- Turns a pool vacuum's pole handle downward against the head, so that the head's nose stays on the floor.
- Datum: hinge axis.
- Arbor: two 13 mm spigots meet the spring from both sides.
- Pocket in the moving knuckle: 18.6 mm wide; its floor is about 9.4 mm from the axis, and one end of the spring bears along it. That end needs room for an insulating sleeve.
- Fixed fork on the duct: 8 mm long, reaching to about 31 mm from the axis, for the other end.
- Directions, with the handle 16 degrees above its low stop: the fork holds its leg 67 degrees above level, toward the front; the pocket's floor rises 20 degrees toward the rear. Raising the handle winds the spring up.
- Travel: 60 degrees. Torque must never exceed 0.2 N m, since an estimated 0.3 N m lifts the head's rear, and must not fall to zero.
- Chlorinated or salted water.
- 20,000 a year.

A low torque over 60 degrees asks for a soft spring with many turns in an 18.6 mm pocket. The wire is stainless 316 spring wire, since 301 would pit in chlorinated or salted water, and a coiling machine forms coil and legs in one run.

I take 1.5 mm wire on a 16 mm mean diameter, with 6.2 turns. Counting the legs as 0.3 turn, the rate is 190,000 × 1.5⁴ / (64 × 16 × 6.5) = 144 N mm per radian. The travel adds 0.15 N m, which leaves about 0.05 N m between the two limits. Half of that, 0.025 N m, is the preload; the high stop then sees 0.18 N m, and the spring may come out a little stronger or weaker without passing either limit. At 0.2 N m the wire is stressed to 32 × 200 / (π × 1.5³) = 600 MPa, which is moderate for spring wire.

The coil is 16.9 mm wide, with 1 mm between turns so that they do not rub. It clears the arbor by 0.75 mm all round when free; wound up to the high stop it shrinks to 15.5 mm mean diameter, which leaves 0.5 mm. The 30.5 mm leg reaches the fork; the 13 mm leg lies along the pocket's floor and takes the sleeve.

The model shows the spring free, as it is coiled, and not as fitted with the handle 16 degrees above its low stop. Coiled to the fitted shape it would give no torque there, where 0.07 N m is due, and would be slack below. So it has 26 degrees less wrap than in that place, which makes 6.17 turns: 10 degrees give the preload of 0.025 N m at the low stop, and 16 are the travel from there.

The model, in CadQuery:

```python
"""Handle spring, drawn free; fitted, with the handle 16 degrees above its low stop, it has 26 degrees more wrap. z is the hinge axis."""

import cadquery as cq

SWIVEL_RISE = 20
SPRING_WIRE, SPRING_R, SPRING_PITCH, SPRING_COILS = 1.5, 8, 2.5, 6  # 0.2 N m at most, which the sunk head's weight outdoes
SPRING_LEGS = (30.5, 13)
SPRING_LEAN = 67
SPRING_PRELOAD, HANDLE_LIFT = 10, 16  # degrees wound up at the handle's low stop, and from there to where lean and rise are taken
SPRING_WRAP = 360 * SPRING_COILS + SPRING_LEAN + SWIVEL_RISE - SPRING_PRELOAD - HANDLE_LIFT
SPRING_W = SPRING_PITCH * SPRING_WRAP / 360


def spring_path():
    """From the tip of the leg on the duct, round the coils about z, to the tip of the leg in the knuckle."""
    coil = cq.Wire.makeHelix(SPRING_PITCH, SPRING_W, SPRING_R, center=cq.Vector(0, 0, -SPRING_W / 2)).Edges()[0]
    start, end = coil.positionAt(0), coil.positionAt(1)
    first, last = (cq.Vector(coil.tangentAt(t).x, coil.tangentAt(t).y, 0).normalized() for t in (0, 1))
    return [
        cq.Edge.makeLine(start - first * SPRING_LEGS[0], start),
        coil,
        cq.Edge.makeLine(end, end + last * SPRING_LEGS[1]),
    ]


def make_handle_spring():
    edges = spring_path()
    path = cq.Workplane(obj=cq.Wire.assembleEdges(edges))
    tip = cq.Plane(origin=edges[0].positionAt(0), normal=edges[0].tangentAt(0))
    return cq.Workplane(tip).circle(SPRING_WIRE / 2).sweep(path, isFrenet=True, transition="transformed")


result = make_handle_spring()
```
